This is the left upright at the rear of a server bay. It guides each chassis, stops it, and holds the tails of the ledge rails. It comes as two equal lengths of 1,008 mm, butted, because the brake takes 1,250: 1,000 lengths a year.

Datum: x to the left from the rack's centre plane, y from the rack's front, z from each ledge. Ledges are 48 apart, the lowest 494 below a length's middle.
- Chassis are 537 wide, run along x = 269.5 and must stop at y = 994.5.
- Rail webs lie inside x = 276.5 and end at y = 780. Each has a hook 2 thick and 12 high that goes in sideways, drops 4 to rest at z = 21, and grips up to 2.3 of sheet.
- Braces butt at y = 725; a roof bar meets the inner face at y = 810 to 840.
- An M6 thread-forming screw for a shelf bracket enters at y = 1008.5, 27 above the lower length's top ledge.
- Free room ends at x = 296, where the roof's side bend starts, and y = 1042.

Load is 4.6 kN down. A mains cord is tied to it.

Rails need the web at x = 276.5 and chassis need it at 269.5, so the web steps in between them. The step starts at y = 795 and ends at 807, just before the roof bar's seat. The post is punched and folded from 2 mm S355, which the rail's hook can grip.

Hook slots are 6 wide and 13 high, from z = 21 to 34. The 12 mm hook goes in raised and drops onto the slot's lower edge.

The stops are bridge lances, formed from the web itself: 22 high, 8 deep and 4 proud, with a square edge at y = 994.5. They overlap a centred chassis by 3 mm, and still by 2 when it leans to the other side. No stop has to be welded on at 21 levels.

The rear flange has a 30 mm lip for stiffness and 4.8 mm holes for cable ties. One drawn collar takes the bracket's screw. Both lengths have it, so they are the same piece.

The model, in CadQuery:

```python
"""Left rear post. Here x runs to the right, so the post lies at negative x, and z runs up from the length's middle."""

from math import radians, tan
import cadquery as cq

Z = cq.Vector(0, 0, 1)
SIDES = (-1, 1)
WIDTH = 600
HEIGHT = 2100
OU = 48
BAY = 539
FLOOR, FIRST_LEDGE = 82, 92
FRONT = 195  # the cable zone lies before it
LATCH = FRONT + 12
STOP = LATCH + 787.5
ROW = 14  # holes for cable ties, above every second ledge
SIDE = BAY / 2
FRAME_T = 2
CEILING = HEIGHT - FRAME_T
POST_L = (CEILING - FLOOR) / 2  # two lengths, butt-welded, as the brake is 1250 long
RECESS, JOGGLE = 7, 30
POST_OUT = WIDTH / 2 - 2 * FRAME_T
POST_LIP = 30  # against sway
POST_RADIUS = 1.5 * FRAME_T  # inside the bends of S355
REAR_POST = (725, 1024)
REAR_STEP = 795
LANCE_L, LANCE_W, LANCE_H, LANCE_UP = 22, 8, 4, 6
LACING_D = 4.8  # push-in ties hold data cables to the front posts, and the mains cord to the rear ones
RAIL_T = 2
RAIL_END = 780
HOOK_Z = 21
HOOK_TOP = 29
HOOK_DROP = 4
PILOT = 5.4  # drawn collar for a thread-forming M6
COLLAR = 1.5  # height
BRACKET_HOLE = 14
BRACKET_UP = 27


def ledge(unit):
    return FIRST_LEDGE + (unit - 1) * OU


POST_ROWS = [ledge(k + 1) - FLOOR - POST_L / 2 for k in range(round(POST_L / OU))]  # ledges, from a length's middle
LANCES = [z + LANCE_UP for z in POST_ROWS]
POST_BRACKET = (STOP + BRACKET_HOLE, POST_ROWS[-1] + BRACKET_UP)


def across(x):
    return cq.Workplane("YZ", origin=(x, 0, 0))


def facing(y):
    return cq.Workplane("XZ", origin=(0, y, 0))


def folded(points, t, length, r):
    """Folded sheet: its middle line, bent at r inside, drawn out along Z about the origin."""
    points = [cq.Vector(*p) for p in points]
    ways = [(b - a).normalized() for a, b in zip(points, points[1:])]
    turns = list(zip([ways[0], *ways], [*ways, ways[-1]]))
    skins = {
        s: [p + Z.cross(u + v) * (s * t / 2 / (1 + u.dot(v))) for p, (u, v) in zip(points, turns)]
        for s in SIDES
    }
    sheet = (
        cq.Workplane("XY", origin=(0, 0, -length / 2))
        .polyline([*skins[-1], *skins[1][::-1]])
        .close()
        .extrude(length)
    )
    for s, skin in skins.items():
        for corner, (u, v) in zip(skin[1:-1], turns[1:]):
            radius = r if s * u.cross(v).z > 0 else r + t
            sheet = sheet.edges(cq.selectors.NearestToPointSelector(corner.toTuple())).fillet(radius)
    return sheet


def lipped_channel():
    """A post's length: its web steps out of the rails' recess, and the deeper flange has a lip."""
    m = FRAME_T / 2
    y0, y1 = REAR_POST
    x0, x1, out = SIDE + m + RECESS, SIDE + m, POST_OUT - m
    line = [
        (out, y0 + m),
        (x0, y0 + m),
        (x0, REAR_STEP),
        (x1, REAR_STEP + RECESS / tan(radians(JOGGLE))),
        (x1, y1 - m),
        (out, y1 - m),
        (out, y1 - POST_LIP),
    ]
    lacing = (
        facing(y1)
        .pushPoints([((SIDE + POST_OUT) / 2, z + ROW) for z in POST_ROWS[::2]])
        .circle(LACING_D / 2)
        .extrude(4, both=True)
    )
    return folded(line, FRAME_T, POST_L, POST_RADIUS).cut(lacing)


def lances(face, length):
    section = (
        cq.Sketch()
        .push([(face - LANCE_H / 2, z) for z in LANCES])
        .trapezoid(length, LANCE_H, 45, angle=90)
    )
    return facing(STOP).placeSketch(section).extrude(-LANCE_W)


def make_right_rear_post():
    slot = HOOK_TOP - HOOK_Z + HOOK_DROP + 1
    windows = (
        across(SIDE + RECESS)
        .pushPoints([(RAIL_END - RAIL_T, z + HOOK_Z + slot / 2) for z in POST_ROWS])
        .rect(2 * RAIL_T + 2, slot)
        .extrude(4, both=True)
    )
    post = lipped_channel().cut(windows)

    # bridge lances that stop the equipment
    bend = FRAME_T * tan(radians(22.5))
    post = post.union(lances(SIDE, LANCE_L + bend)).cut(lances(SIDE + FRAME_T, LANCE_L - bend))

    bracket = across(SIDE + FRAME_T).pushPoints([POST_BRACKET])
    collar = bracket.circle((PILOT + FRAME_T) / 2).extrude(COLLAR)
    pilot = bracket.circle(PILOT / 2).extrude(4, both=True)
    return post.union(collar).cut(pilot)


result = make_right_rear_post().mirror("YZ")
```
